Three power modules in a drone lose about 75 W together. One part has to cool them all.

Datum: centre of the cooled face; x along the air flow.
- Modules: 63.3 × 22.8 mm each, long side along x, at y = −28.5, 0 and 28.5. Each lies on a soft pad 70 × 23 mm.
- Eight M3 screws come down past the modules and press them on: at (±42, ±43), (0, ±43) and (0, ±14.25). Each needs 7.5 mm of thread.
- Four M3 screws come up through a flat sheet floor on the far side, at (±42, ±43), with the same thread.
- Two 40 mm fans draw air along x, between the modules and that floor.
- Room: 105 × 105 mm, 28 mm high.
- Air up to 40 °C. Keep it light.
- 100 a year.

Air flows one way and the modules lie side by side, so one constant section serves the whole length. I take a finned extrusion in 6063, sawn to 96 mm, then drill and tap it.

The section is 92 × 24 mm. A 4 mm base under the modules spreads their heat, and 18 fins of 1.2 mm hang from it with 3 mm gaps. They give about 0.07 m² to the air. The sheet floor closes the gaps into ducts.

The screws shape the rest. At y = ±43 they need solid metal from both sides, so the side walls are 6 mm thick. The two screws between the modules would break through a 4 mm base. There the section thickens to 10.5 mm, over the width of two gaps, which holds the thread and the drill's point. Elsewhere the fins keep their full 20 mm.

The model, in CadQuery:

```python
"""Heat sink. Here z = 0 is the side on the sheet floor, and the cooled face, the brief's datum, is at z = SINK_H."""

import math
import cadquery as cq

PITCH = {2: 0.4, 2.5: 0.45, 3: 0.5, 4: 0.7, 5: 0.8}
SINK_L = 96
SINK_W = 92
SINK_H = 24
SINK_BASE = 4
SINK_SIDE = 6
FINS = 18
FIN_T = 1.2
SINK_SCREWS = [(x, y) for x in (42, -42) for y in (43, -43)]
MODULE_PITCH = 28.5
MODULE_SCREWS = [(0, y) for y in (-MODULE_PITCH / 2, MODULE_PITCH / 2, -43, 43)]  # one on each side of every module draws it onto its pad
CONVERTER_BOARD_SCREWS = SINK_SCREWS + MODULE_SCREWS
SINK_RIB = 10.5


def tan(degrees):
    return math.tan(math.radians(degrees))


def tap_drill(m):
    return round(m - PITCH[m], 2)


def drill_depth(m, thread):
    """A blind thread is drilled two and a half pitches deeper."""
    return round(thread + 2.5 * PITCH[m], 1)


def tapped(m, thread):
    """A blind thread that ends in the point of a 140 degree drill."""
    r, deep = tap_drill(m) / 2, drill_depth(m, thread)
    return (
        cq.Workplane("XZ")
        .polyline([(0, 0), (m / 2, 0), (m / 2, thread), (r, thread), (r, deep), (0, deep + r / tan(70))])
        .close()
        .revolve(360, (0, 0, 0), (0, 1, 0))
    )


def sink_body():
    """The extruded section: a base on top, a stout wall at each side, fins between, and a rib under each screw between the modules."""
    pitch = (SINK_W - 2 * SINK_SIDE + FIN_T) / (FINS + 1)
    body = cq.Workplane("XY").box(SINK_L, SINK_W, SINK_H, centered=(True, True, False))
    for y in ((k - FINS / 2) * pitch for k in range(FINS + 1)):
        base = SINK_RIB if abs(abs(y) - MODULE_PITCH / 2) < pitch else SINK_BASE
        gap = (
            cq.Workplane("XY")
            .box(SINK_L, pitch - FIN_T, 2 * (SINK_H - base))
            .edges("|X")
            .fillet(1.2)
            .translate((0, y, 0))
        )
        body = body.cut(gap)
    return body


SINK_THREAD = 7.5

hole_up = tapped(3, SINK_THREAD)
hole_down = hole_up.rotate((0, 0, 0), (1, 0, 0), 180)

result = sink_body()
for x, y in SINK_SCREWS:
    result = result.cut(hole_up.translate((x, y, 0)))
for x, y in CONVERTER_BOARD_SCREWS:
    result = result.cut(hole_down.translate((x, y, SINK_H)))
```
